We need the left side of a game frame, 450 mm long. It joins three cross pieces, holds the edge of the board that balls roll on, and shows on the outside. Measure x from the front and y up from the lower edge.

- Front wall: x 0 to 8, 20 high, end tongue up to y 11.
- Cross rail: x 44 to 52, y 15 to 39, tongue y 15 to 30. A tug on the launcher pushes it toward the front, with 3 N here and 47 N at the right wall, which mirrors this one.
- Far wall: x 442 to 450, 45 high, tongue up to y 36.
- All tongues are 3 long, with a root radius of 2.5 above them. One 1.2 mm pin enters each from outside, two at the far wall.
- Playfield tongue: 6 thick, 2.8 long, y 18 to 24, from x 52 to the far wall.
- A 3 mm bottom panel is held by 2 × 16 screws at x 30, 160, 290 and 420.

The frame is 284 inside and may be 330 outside. Heated rooms; 10,000 a year.

Planed pine strip, 8 mm thick, is enough here. The worst load, 47 N at the mirrored right wall, bears on a tongue of 15 × 3 mm, which is 1.0 MPa on average. The wall is routed, drilled and painted.

It is 45 mm high, to finish level with the far wall. The front corner has a radius of 25 mm, which brings the edge down to the 20 mm front wall without a sharp corner.

Housings and playfield groove are 3 mm deep, so 5 mm of wood stays behind them. They are 0.2 mm wider than what they take. Each housing rises 4.5 mm above its tongue: 2.5 mm for the root radius and 2 mm for the cutter's own round corner. It still ends 4.5 mm below the top of the cross piece, whose shoulder hides it from inside the frame. The front and far housings run out through the wall's ends, though, where a gap 3 mm wide and up to 4.5 mm high shows above each tongue. It must be filled flush once the frame is joined, and painted over.

Four 1 mm pilots go through for the pins. The bottom's screws get pilots 14 mm deep in the middle of the edge, which stop 4 mm below the playfield's groove.

The part in FreeCAD (millimetres):

```python
"""Left wall."""

import FreeCAD as App
import Part
from FreeCAD import Vector

FIT = 0.2  # of wood in grooves and housings
CUTTER_R, ROOT_R = 2, 2.5  # inside corners of housings and tongues
LENGTH = 450
WALL = 8
HEIGHT, FRONT_H, CROSS_H = 48, 20, 24  # of the frame, the front wall and the cross rail
BOTTOM_T, CHANNEL_H, FIELD_T = 3, 15, 9
TONGUE_T = 6  # the playfield's edge is rebated to this, measured from its face, since plywood varies
GROOVE_Y = CHANNEL_H + FIELD_T - TONGUE_T  # up a wall
WALL_H = HEIGHT - BOTTOM_T
NOSE_R = WALL_H - FRONT_H  # rounded front corner of the side walls
FIELD_Y = 52  # near edge of the playfield, against the cross rail
HOUSING, SHOULDER = 3, 9  # depth of grooves and housings; how far the tongues stop under the top
FAR_PINS, FRONT_PINS, CROSS_PINS = (8, 30), (6,), (8,)  # heights on each cross piece
SIDE_SCREWS_Y = (30, 160, 290, 420)
PIN_PILOT = 1
RIM_SCREW_L = 16
RIM_SCREW_PILOT = 1.2
RIM_SCREW_DEPTH = RIM_SCREW_L - BOTTOM_T + 1
CORNER_PINS = ([(WALL / 2, h) for h in FRONT_PINS] + [(FIELD_Y - WALL / 2, CHANNEL_H + h) for h in CROSS_PINS]
               + [(LENGTH - WALL / 2, h) for h in FAR_PINS])  # along and up a side wall


def edge_pilots(places):
    """For the bottom's screws, in a wall's lower edge."""
    return [Part.makeCylinder(RIM_SCREW_PILOT / 2, RIM_SCREW_DEPTH, Vector(x, 0, WALL / 2), Vector(0, 1, 0))
            for x in places]


def side_housings():
    """Stopped housings for front wall, cross rail and far wall, as (x from, x to, y from, y to)."""
    stop = CUTTER_R + ROOT_R - SHOULDER
    return [(-CUTTER_R, WALL + FIT, -CUTTER_R, FRONT_H + stop),
            (FIELD_Y - WALL - FIT, FIELD_Y, CHANNEL_H - CUTTER_R, CHANNEL_H + CROSS_H + stop),
            (LENGTH - WALL - FIT, LENGTH + CUTTER_R, -CUTTER_R, WALL_H + stop)]


wall = Part.makeBox(LENGTH, WALL_H, WALL)
nose = [e for e in wall.Edges if e.CenterOfMass.isEqual(Vector(0, WALL_H, WALL / 2), 1e-6)]
wall = wall.makeFillet(NOSE_R, nose)

for x0, x1, y0, y1 in side_housings():
    housing = Part.makeBox(x1 - x0, y1 - y0, HOUSING, Vector(x0, y0, WALL - HOUSING))
    corners = [e for e in housing.Edges if e.BoundBox.ZLength > HOUSING / 2]
    wall = wall.cut(housing.makeFillet(CUTTER_R, corners))

wall = wall.cut(Part.makeBox(LENGTH - FIELD_Y, TONGUE_T + FIT, HOUSING,
                             Vector(FIELD_Y, GROOVE_Y, WALL - HOUSING)))  # the playfield's groove

for x, y in CORNER_PINS:
    wall = wall.cut(Part.makeCylinder(PIN_PILOT / 2, WALL, Vector(x, y, 0)))
for pilot in edge_pilots(SIDE_SCREWS_Y):
    wall = wall.cut(pilot)

result = wall.removeSplitter()
Part.show(result)
```
